For a breaker's closing and trip coils: a carrier for 8,100 turns of 0.14 mm enamelled wire. It slides sideways into an earthed steel frame that is 30 wide and 45 long inside. Through its middle goes a brass tube, 15 outside, which is glued in. The wound coil may be 28 across at most, so that 1 mm is left to the frame for insulating tape.

The supply is 220 V DC. The coil takes 73 W, but only for a fraction of a second at a time, and the carrier must not feed a flame if a contact sticks. The wire is wound tight by machine, and the end walls must not give way. Every 0.1 mm saved inside leaves more room for copper. Two go into each breaker, 2,400 a year.

The frame gives 45 mm and I use 44.8, with end flanges 29.7 across. The flanges also centre the coil and keep the wire 1 mm off the steel.

Winding room counts, so the tube's wall is only about 1 mm: 17.2 outside, and a bore of 15.1 in the middle for the 15 mm brass tube. That leaves 42 x 5.4 mm for the wire, of which the copper fills 55 %. The flanges are 1.4 thick at the root, where the wire pushes hardest, and 1.1 at the rim.

At 2,400 a year a mould pays. The bore is formed by two cores that meet in the middle, with 0.6 degrees of draft each way, so it opens to 15.6 at the ends and the wall there is still 0.8. Glass-filled PBT of class V0 flows into such walls, stays stiff when warm and doesn't feed a flame.

The part in CadQuery (millimetres):

```python
"""Shunt bobbin."""

import math
import cadquery as cq

RUN = 0.05
FLOAT = 0.2
DRAFT = 0.6  # degrees, on mouldings

# closing and trip coil; its yoke is a length of box tube
depth = 35
wall = 2.5
bore_d = 14

COIL_L = 50
LINER_T = 0.5
BOBBIN_T = 1.1
BOBBIN_FLANGE = 1.4
WINDING_GAP = 1  # from the wire to the earthed yoke, with three turns of polyester tape, 5 kV each, in it

winding_d = depth - 2 * (wall + WINDING_GAP)
bobbin_l = COIL_L - 2 * wall - FLOAT

half, slope = bobbin_l / 2, math.tan(math.radians(DRAFT))
bore = bore_d / 2 + LINER_T + RUN
tube = bore_d / 2 + LINER_T + BOBBIN_T
rim = winding_d / 2 + WINDING_GAP - 0.15

result = (
    cq.Workplane("XZ")
    .polyline([
        (bore, 0),
        (bore + half * slope, -half),
        (rim, -half),
        (rim, BOBBIN_T - half),
        (tube, BOBBIN_FLANGE - half),
        (tube, half - BOBBIN_FLANGE),
        (rim, half - BOBBIN_T),
        (rim, half),
        (bore + half * slope, half),
    ])
    .close()
    .revolve(360, (0, 0, 0), (0, 1, 0))
)
```
